- This shaft turns the disc of a DN80 butterfly valve and carries the water's thrust on it. Heights are from the pipe axis.
- It goes in from above, through a 14 mm bush (46.5 to 61.5) into a 12 mm bush (-46.5 to -61.5) with a blind floor.
- Disc: a 14 mm bore between hub ends at ±38. A 1:50 taper pin crosses at +20, 6 mm at its small end, which lies 11.5 mm from the axis. Its hole is reamed through both parts together.
- Two O-rings for a 14 mm shaft sit above 118, and a plastic bush ends at 132. A 14 x 1 shaft clip above it must stop blow-out, 246 N; it bears upward on a 1 mm shim under a bore clip held in the body (134.2 to 135.4).
- Drive: a sintered sleeve with an 11 mm square hole, 140 to 152, flats square to the pin. Free height ends at 159.
- Loads: 7.6 kN across the disc; 60 N m.
- Water, 2 to 95 °C.
- 6,000 a year.

Bending and twist decide the material. Each bush takes half the thrust, 3.8 kN, with its middle 16 mm beyond the hub end. That gives 3,820 × 16 / 267 mm³, about 230 MPa, in water. Twist asks more: 60 N m on the 10.82 mm square gives 60,000 / (0.208 × 10.82³), about 228 MPa of shear, which counts as 395 MPa in tension. 420 stainless bar, tempered to a yield of at least 600 MPa, carries both; it is turned, then milled for the square.

- **Two diameters:** 13.96 mm for the upper bush and disc, 11.96 mm for the foot, so the stem passes the upper bush and still fits the smaller one. The foot's lever is only 8 mm, so it sees 3,820 × 8 / 168 mm³ = 182 MPa.
- **Foot end:** at -60.5, 1 mm clear of the blind floor.
- **Clip groove:** 13.4 mm across and 1.1 mm wide, starting at 132, directly above the plastic bush.
- **Square:** 10.82 mm, so it enters the sleeve as sintered. The price is about 1.2° of play each way. The 14 mm round cuts off its corners.
- **Pin hole:** tapered, so the driven pin leaves no play between stem and disc.

CAD program (OpenSCAD, mm):

```openscad
// Stem.

$fn = 96;
eps = 0.01;

TOP = 140;
STEM_D = 14;
FOOT_D = 12;
STEM_PLAY = 0.04;
STEM_FOOT = -60.5;
SQUARE = 11;
SQUARE_H = 16;
SQUARE_PLAY = 0.18;  // the stem's square enters the sleeve as sintered
BUSH_Z = 46.5;
GLAND_TOP = 132;
CLIP_GROOVE = 13.4;  // DIN 471 14 x 1
CLIP_SLOT = 1.1;
HUB_D = 21;

// ISO 2339 taper pin, in a hole reamed through disc and stem together
PIN_D = 6;
PIN_L = 24;
PIN_Z = 20;
PIN_PROUD = 2;

// driven home it seals both hub walls, and it drives out from behind
PIN_TAPER = 1 / 50;
PIN_TIGHT = 0.03;
PIN_TIP = HUB_D / 2 + PIN_PROUD - PIN_L;

r = (STEM_D - STEM_PLAY) / 2;
foot = (FOOT_D - STEM_PLAY) / 2;
end = TOP + SQUARE_H;


module ring(inner, outer, start, end) {
    rotate_extrude()
        translate([inner / 2, start])
            square([(outer - inner) / 2, end - start]);
}

module groove(d, start, end) {
    ring(d, d + 8, start, end);
}

module pin_hole() {
    translate([PIN_TIP, 0, PIN_Z])
        rotate([0, 90, 0])
            cylinder(
                h = PIN_L,
                r1 = (PIN_D - PIN_TIGHT) / 2,
                r2 = (PIN_D + PIN_L * PIN_TAPER - PIN_TIGHT) / 2
            );
}

module stem() {
    difference() {
        rotate_extrude()
            polygon([
                [0, STEM_FOOT],
                [foot - 0.5, STEM_FOOT],
                [foot, STEM_FOOT + 1],
                [foot, 0.5 - BUSH_Z],
                [r, 3 - BUSH_Z],
                [r, end - 1],
                [r - 1, end],
                [0, end]
            ]);

        groove(CLIP_GROOVE, GLAND_TOP, GLAND_TOP + CLIP_SLOT);

        translate([0, 0, TOP])
            linear_extrude(SQUARE_H + eps)
                difference() {
                    circle(STEM_D);
                    square(SQUARE - SQUARE_PLAY, center = true);
                }

        pin_hole();
    }
}

stem();
```
